Three small address dials sit under the roof of a drive that is hosed down. Each needs a cap that a fitter can take out with a screwdriver and put back watertight, to IP66.

From the roof's outer face down, each hole is 8.6 mm across for 3 mm, then M8 x 0.75 to a depth of 8.25 mm. Its mouth is chamfered to 9.2 mm, 0.3 mm deep, to lead an O-ring in. The dial lies 9.5 mm down. The holes are 10.5 mm apart in a row. Seal with the 7 x 1 O-ring that we stock, inside the 8.6 mm bore. The cap carries no load but the tightening. It is handled often and should match a black aluminium box. That makes 9,000 caps a year.

A threaded round part of this size comes straight off a bar lathe. 6061 matches the aluminium box, so the thread does not corrode against it, and black anodising stands up to handling.

The head is 10 mm across, which leaves 0.5 mm between neighbours. It is 2.7 mm high and slightly domed, so water runs off. A closed slot, 1.5 by 7.5 mm and 1.2 deep, takes the screwdriver.

Under the head an 8.5 mm land fills the plain bore. Its groove is 7.05 mm in diameter and 1.5 mm wide. The ring has (8.6 - 7.05) / 2 = 0.775 mm of room, a 22% squeeze, and seals on the bore however hard the cap is tightened.

Below a 6.9 mm relief the thread runs to 8 mm under the head. That gives 3.8 mm of thread and stops 1.5 mm above the dial.

The model, in build123d:

```python
"""Switch cap."""

from build123d import *

CAP_D, CAP_H, CAP_CROWN = 10, 2.7, 25
CAP_SLOT = (1.5, 7.5, 1.2)  # as wide as the smallest end mill
CAP_THREAD, CAP_SHANK, CAP_NECK = 8, 8, (6.9, 1.5)  # its hole shows the whole dial
CAP_GLAND = (8.5, 2.7)
CAP_GROOVE = (7.05, 0.5, 2)


def outline(points, plane=Plane.XY):
    """A closed outline; a third number is that corner's radius."""
    with BuildSketch(plane) as sketch:
        Polygon(*[p[:2] for p in points], align=None)
        for p in points:
            if len(p) > 2:
                fillet(sketch.vertices().sort_by_distance((p[0], p[1], 0))[0], p[2])
    return sketch.sketch


def turned(profile, mode=Mode.ADD):
    """Revolves a profile of (r, z) about z."""
    revolve(outline(profile, Plane.XZ), Axis.Z, mode=mode)


def tube(inner, outer, z0, z1, mode=Mode.ADD):
    turned([(inner / 2, z0), (outer / 2, z0), (outer / 2, z1), (inner / 2, z1)], mode)


CAP_RELIEF = (-CAP_GLAND[1], -CAP_GLAND[1] - CAP_NECK[1])
CAP_PROFILE = [(CAP_THREAD / 2 - 0.5, -CAP_SHANK), (CAP_THREAD / 2, 0.5 - CAP_SHANK), (CAP_THREAD / 2, CAP_RELIEF[0]), (CAP_GLAND[0] / 2, CAP_RELIEF[0]), (CAP_GLAND[0] / 2, 0),
               (CAP_D / 2, 0), (CAP_D / 2, CAP_H)]

with BuildPart() as cap:
    turned([(0, -CAP_SHANK), *CAP_PROFILE, (0, CAP_H)])
    with Locations((0, 0, CAP_H - CAP_CROWN)):
        Sphere(CAP_CROWN, mode=Mode.INTERSECT)
    tube(CAP_NECK[0], CAP_D, *CAP_RELIEF, Mode.SUBTRACT)
    tube(CAP_GROOVE[0], CAP_D, -CAP_GROOVE[1], -CAP_GROOVE[2], Mode.SUBTRACT)
    with BuildSketch(Plane.XY.offset(CAP_H)):
        SlotOverall(CAP_SLOT[1], CAP_SLOT[0], rotation=90)
    extrude(amount=-CAP_SLOT[2], mode=Mode.SUBTRACT)

result = cap.part
```
